On each of three belt axes, one part holds the idler pulley, sets the belt's tension and carries the end buffers. Datum: idler axis on the rail-seat plane, x toward the carriage, z away from the profile.

- The profile's face is at z = 1, with M4 threads at x = -9.5, y = ±17.5. Between them a trough, 27 mm wide and down to z = -6, takes the lower part of the idler.
- The idler is 18 mm wide and 22 mm across, centred at z = 3.5. It turns on a pin with an 8 mm press seat, 0.03 mm oversize, that starts at z = 13.
- Belt pull: up to 250 N. Take-up: ±2 mm.
- Rail ends, or a pin, offer faces to push against at x = 13, y = ±30.
- At the end of travel the carriage's face is at x = 17.5, from z = 13 upward. Up to two 10 x 10 mm buffers with M3 studs must meet it 3 mm later and have 4.5 mm of stroke.
- Room: 19 mm behind the axis, and up to z = 20.
- 900 a year.

Pulley, tension and buffers meet in a space 19 mm high, so I mill one block from 6061 plate, 26.5 mm long and 17.5 mm high.

The idler hangs in a 24 mm pocket that opens toward the belt. Its pin is pressed into the 5.5 mm roof. With 250 N acting 12 mm below the middle of the 5 mm of full contact, the bore's edge sees about 96 MPa. The press fit of 0.03 mm adds about 130 MPa and, with its hoop tension, already brings the bore's skin to about the 276 MPa at which 6061-T6 yields. So the edge beds in slightly, while the metal round it stays elastic and keeps the pin tight.

Two slots give the ±2 mm. Ears 68 mm wide carry M4 jack screws at y = ±30, which push on the rail ends or the pin and set the tension before the slot screws are tightened.

The buffers sit in steps cut back to x = 4.5, so their faces stand at 14.5. After 4.5 mm of stroke the carriage would meet the block's front at x = 10. A crash pushes the block and its jack screws away from those faces, so only the belt's pull and the friction of the slot screws hold it.

The part in CadQuery (millimetres):

```python
"""Tensioner."""

import math
import cadquery as cq

BOTH = (-1, 1)
PITCH = {3: 0.5, 4: 0.7, 5: 0.8, 6: 1, 12: 1, 16: 1}
CORE = {3: 2.5, 4: 3.3, 5: 4.2, 6: 5, 12: 11, 16: 15}
CLEAR = {3: 3.4, 4: 4.5, 5: 5.5, 6: 6.6}
COUNTERBORE = {3: 6.5, 4: 8, 5: 10}
LEAD_IN = 0.5
WEB_TOP = 1
BLOCK_TOP = 13
PULLEY_HOLE = 24
PIN_SEAT_D = 8
FITTING_TOP, FITTING_SEAT = 18.5, 14  # the block's top, and where its slot screws bear
IDLER_FRONT, IDLER_REAR, IDLER_BLOCK_W, IDLER_EARS_W = 10, 16.5, 49, 68
IDLER_SCREWS = [(-9.5, j * 17.5) for j in BOTH]
IDLER_ADJUST = 4
JACK_Y = 30
JACK_Z = 5
BUFFER_H = 10
BUFFER_Z = 14.5
BUFFER_STROKE, IDLER_BUFFER_Y, BUFFER_ROOM = 4.5, -21, (-13.5, 9)  # the heaviest carriage's 1.6 J, load included, are taken up before metal meets; the room's side and floor
BUFFER_SEAT = IDLER_FRONT + BUFFER_STROKE - BUFFER_H


def drill(x, points, d, depth):
    """Holes that start at the (y, z) points, on a face at x that looks to the right."""
    return cq.Workplane("YZ", origin=(x, 0, 0)).pushPoints(points).circle(d / 2).extrude(-depth)


def bore(d, z0, z1):
    """A bore on the z axis, with a lead-in at z1."""
    lead = math.copysign(LEAD_IN, z1 - z0)
    profile = [(0, z0), (d / 2, z0), (d / 2, z1 - lead), (d / 2 + LEAD_IN, z1), (0, z1)]
    return cq.Workplane("XZ").polyline(profile).close().revolve(360, (0, 0), (0, 1))


def block(x0, x1, width, z0, z1):
    return cq.Workplane("XY", origin=(x0, 0, z0)).box(x1 - x0, width, z1 - z0, centered=(False, True, False))


holder = (
    block(-IDLER_REAR, IDLER_FRONT, IDLER_BLOCK_W, WEB_TOP, FITTING_TOP)
    .union(block(0, IDLER_FRONT, IDLER_EARS_W, WEB_TOP, FITTING_TOP))
    .edges("|Z")
    .filter(lambda e: abs(e.Center().x) < 0.01 and abs(e.Center().y) < IDLER_EARS_W / 2 - 1)
    .fillet(4.5)
)

# room for idler and belt
idler_room = (
    cq.Workplane("XY", origin=(0, 0, WEB_TOP))
    .circle(PULLEY_HOLE / 2)
    .extrude(BLOCK_TOP - WEB_TOP)
    .union(block(0, IDLER_FRONT, PULLEY_HOLE, WEB_TOP, BLOCK_TOP))
)
holder = holder.cut(idler_room)

for width, z in ((CLEAR[4], WEB_TOP), (COUNTERBORE[4], FITTING_SEAT)):
    slots = (
        cq.Workplane("XY", origin=(0, 0, z))
        .pushPoints(IDLER_SCREWS)
        .slot2D(IDLER_ADJUST + width, width)
        .extrude(FITTING_TOP - z)
    )
    holder = holder.cut(slots)

holder = holder.cut(bore(PIN_SEAT_D, BLOCK_TOP, FITTING_TOP))
holder = holder.cut(drill(IDLER_FRONT, [(j * JACK_Y, JACK_Z) for j in BOTH], 4, IDLER_FRONT + 4))

buffer_room = (
    cq.Workplane("XY", origin=(BUFFER_SEAT, -BUFFER_ROOM[0], BUFFER_ROOM[1]))
    .box(IDLER_EARS_W, IDLER_EARS_W, FITTING_TOP, centered=False)
    .edges("|Z")
    .fillet(2.5)
)
holder = holder.cut(buffer_room).cut(buffer_room.mirror("XZ"))

buffers = [(j * IDLER_BUFFER_Y, BUFFER_Z) for j in BOTH]
holder = holder.cut(drill(BUFFER_SEAT, buffers, 3, 6))
holder = holder.cut(drill(BUFFER_SEAT, buffers, CORE[3], 6 + 3 * PITCH[3]))

result = holder
```
